Two mirrored gear trains stand back to back in one small gearbox; this wall parts them. Coordinates in mm: x rearward from the output axis, y up, z outward to either side from the wall's middle.

- Output shafts: at x 0, ending at z 1.5, turning separately. Each has a brass eyelet, 3.7 across and 3 deep under its flange, with the flange seat at z 6.7. Radial load up to 65 N.
- Fixed gear shafts: 3 diameter, at x 13.5, ending at z 0.8. The crown gear on each runs with its back at z 3.4 and needs a thrust face.
- Motors: x 30 to 55, flats at z 0.75.
- Side cases: 2.9 pegs, 2 long, at (-14.5, 0) and (-13, 8.1), shoulders at z 6.7. 3 x 12 screws at (-12.8, -8.1), passing z 17.1 to 10.1, and at (25.4, ±8.4), passing z 12.3 to 5.3.
- Height limit: y ±11.5.
- The gears must be visible. Silicone grease. 30,000 a year.

The motors leave 1.5 mm between their flats, so the wall is 1.4 mm thick. Clear polycarbonate lets the gears be seen, and injection moulding puts every seat on the one plate. It is the same on both faces and parts at its middle plane.

Each output eyelet presses into a 3.68 mm seat on a boss that stands out to z 6.7. At 65 N the seat bears 65 / (3.7 x 3) = 6 MPa. Behind it the full 1.4 mm of wall remains, so the two shaft ends can't touch.

The gear shaft sits in a blind boss whose end, at z 3.35, is also the crown gear's thrust face. Three columns on each face rise to meet the cases. Screws from both sides share one through hole, and their tips stay at least 10.6 mm apart. The pilot is 2.7 mm. Two further bosses take the cases' pegs and set the halves in line.

Two corners of the plate follow what stands on them. The bosses at (-13, 8.1) would overhang a plain slanted corner by 0.25 mm, and the mould's steel would be caught between them: the plate is carried out to a radius of 3.3 mm round that point, which reaches y 11.4. Round the screw column at (-12.8, -8.1) the plate's full radius of 3.6 mm would reach y -11.7, 0.2 mm past the height limit: it is cut off at y -11.5, which leaves the column whole, as that ends at y -11.4.

CAD program (CadQuery, mm):

```python
"""Centre wall."""

import math
import cadquery as cq

DRAFT, ROUND_DRAFT = 0.6, 1
LEAN, ROUND_LEAN = math.tan(math.radians(DRAFT)), math.tan(math.radians(ROUND_DRAFT))
AXLE_Z = 19
CASE_PILOT_D = 2.7  # for a 3 mm tapping screw in polycarbonate
SHAFT_D = 3
DECK_TOP = 32.3
DECK_T = 1.8
DECK_UNDER = DECK_TOP - DECK_T
MODULE = 0.5
PINION_TEETH = 12
WHEEL_TEETH = 42
GEAR_SHAFT_Y = MODULE * (PINION_TEETH + WHEEL_TEETH) / 2  # under load the bearings' play adds 0.14
CROWN_Z = 3.4
CROWN_SEAT = CROWN_Z - 0.05
EYELET_SEAT_D = 3.68
CASE_H, CASE_T, CENTRE_T = DECK_UNDER - AXLE_Z, 1.5, 1.4
CASE_Z = 20.6
CRADLE_Z = 15.8
NOSE_TUBES = (((-14.5, 0), 8), ((-13, 8.1), 6.4))
CASE_SCREWS = [((-12.8, -8.1), 6.6, CASE_Z), ((25.4, 8.4), 6.1, CRADLE_Z), ((25.4, -8.4), 6.1, CRADLE_Z)]
CASE_GRIP = 5
STRUT_D = 2.9
CENTRE_BOSS_Z = 6.7
MOTOR_L = 25
MOTOR_Y = 30


def turned(profile, z, at):
    """Revolves an (r, z) profile about the vertical through a point at height z."""
    return cq.Workplane("XZ", origin=(*at, z)).polyline(profile).close().revolve(360, (0, 0), (0, 1))


def boss(z, at, d, height):
    """A drafted round boss, or a drafted bore, d across at height z."""
    return turned([(0, 0), (d / 2, 0), (d / 2 - abs(height) * ROUND_LEAN, height), (0, height)], z, at)


def bore(z, at, d, depth, lead_in):
    """A hole from height z, with a chamfer at its mouth; a deep one narrows, so that its core pin draws."""
    mouth = [(d / 2 + lead_in, 0), (d / 2, math.copysign(lead_in, depth))]
    end = d / 2 - (0 if abs(depth) <= 3 else abs(depth) * LEAN * 1.15)
    return turned([(0, 0), *mouth, (end, depth), (0, depth)], z, at)


def case_plate(length, thickness):
    """A gearbox wall, rounded about both peg bosses and the low screw column, within the height limit."""
    (low_x, low_y), low_d, _ = CASE_SCREWS[0]
    plate = (
        cq.Workplane("XY")
        .polyline([(length, -CASE_H), (length, CASE_H), (NOSE_TUBES[1][0][0], CASE_H), (-16.4, CASE_H - 2.2), (-16.4, low_y - 1.2), (low_x - 1.2, -CASE_H)])
        .close()
        .extrude(thickness)
    )
    for at, d in (*NOSE_TUBES[:1], ((low_x, low_y), low_d)):
        plate = plate.union(cq.Workplane("XY").moveTo(*at).circle(d / 2 + 0.3).extrude(thickness))
    at, d = NOSE_TUBES[1]
    # under the upper peg boss, which would overhang the slanted corner
    plate = plate.union(cq.Workplane("XY").moveTo(*at).circle(d / 2 + 0.1).extrude(thickness))
    # cuts the low corner off at the height limit
    return plate.intersect(cq.Workplane("XY").rect(3 * length, 2 * CASE_H).extrude(thickness))


face = CENTRE_T / 2
wall = (
    case_plate(MOTOR_Y + MOTOR_L - 4, face)
    .union(boss(face, (0, 0), 6, CENTRE_BOSS_Z - face))
    .cut(bore(CENTRE_BOSS_Z, (0, 0), EYELET_SEAT_D, -3, 0.3))
    .cut(boss(CENTRE_BOSS_Z - 3, (0, 0), SHAFT_D + 0.4, face + 3 - CENTRE_BOSS_Z))  # a web parts the two outputs
    .union(boss(face, (GEAR_SHAFT_Y, 0), 5.6, CROWN_SEAT - face))  # takes the crown gear's thrust
    .cut(bore(CROWN_SEAT, (GEAR_SHAFT_Y, 0), SHAFT_D + 0.06, face - CROWN_SEAT, 0.3))
)
for at, d in NOSE_TUBES:
    wall = wall.union(boss(face, at, d - 0.2, CENTRE_BOSS_Z - face))
    wall = wall.cut(bore(CENTRE_BOSS_Z, at, STRUT_D + 0.15, -CENTRE_BOSS_Z, 0.3))
for at, d, z in CASE_SCREWS:
    top = z + CASE_T - CASE_GRIP
    wall = wall.union(boss(face, at, d, top - face))
    wall = wall.cut(bore(top, at, CASE_PILOT_D, -top, 0.3))

result = wall.mirror("XY", union=True)
```
